- Guides the compression spring of a snap switch and passes its push to a moving pin.
- Datum: the axis of that pin, 8 mm in diameter. Two cams hold the pin, with 17 mm between their inner faces.
- The rod's other end slides through a pivoting cylinder, 20 mm in diameter, with a 10 mm cross hole. That cylinder's axis is 86.7 mm from the datum at OFF and 74 at dead centre. The rod must never leave the hole.
- Spring: 11 mm inside, 17 outside, 71 long when free, 25 N/mm. It ends on a 2 mm washer against the cylinder and must be 50 mm long at dead centre, where it pushes with 525 N.
- The spring has to be held shut while the switch is assembled, and released afterwards.
- At dead centre the box's wall leaves 19 mm beyond the cylinder's axis.
- Indoors, dry, greased. 1,000 a year.

At dead centre 74 mm must hold the spring's 50, the washer's 2, the cylinder's 10 mm radius and the rod's head. That leaves 12 mm from the pin to the shoulder on which the spring sits.

- **Head:** 16 mm in diameter, which leaves 0.5 mm to each cam and still supports the middle of the spring's wire. An 8.1 mm cross hole takes the pin, with about 4 mm of metal round it.
- **Shank:** 9.8 mm. It slides in the 10 mm hole and fills the spring closely enough to keep it from bowing.
- **Length:** 92 mm from the pin. At OFF the shank still reaches 5.3 mm past the cylinder's axis. At dead centre it reaches 18, inside the 19 allowed.
- **Caging:** a 3 mm hole at 86 mm. With the spring squeezed to just under 52 mm it emerges behind the cylinder, and a fitter's pin through it holds some 480 N until the switch is together.

Stresses are low: 480 N on the 46 mm² beside the caging hole is 10 MPa. Free-cutting steel, turned, cross drilled and zinc plated, is therefore enough.

The model, in CadQuery:

```python
"""Spring rod."""

import cadquery as cq

DOWEL = 8
ROD_D = 9.8
ROD_HEAD = 16
ROD_SHOULDER = 12
ROD_LENGTH = 92
CAGE_HOLE, CAGE_AT = 3, 86  # a fitter's pin through the rod, behind the pivoting cylinder, holds the spring shut until the switch is together

head = (
    cq.Workplane("XY", origin=(0, 0, -DOWEL))
    .circle(ROD_HEAD / 2)
    .extrude(ROD_SHOULDER + DOWEL)
)
dowel_hole = cq.Workplane("XZ").circle((DOWEL + 0.1) / 2).extrude(ROD_HEAD, both=True)
cage_hole = (
    cq.Workplane("YZ")
    .center(0, CAGE_AT)
    .circle(CAGE_HOLE / 2)
    .extrude(ROD_D, both=True)
)

result = (
    cq.Workplane("XY")
    .circle(ROD_D / 2)
    .extrude(ROD_LENGTH)
    .faces(">Z")
    .edges()
    .chamfer(0.5)
    .union(head)
    .cut(dowel_hole)
    .cut(cage_hole)
)
```
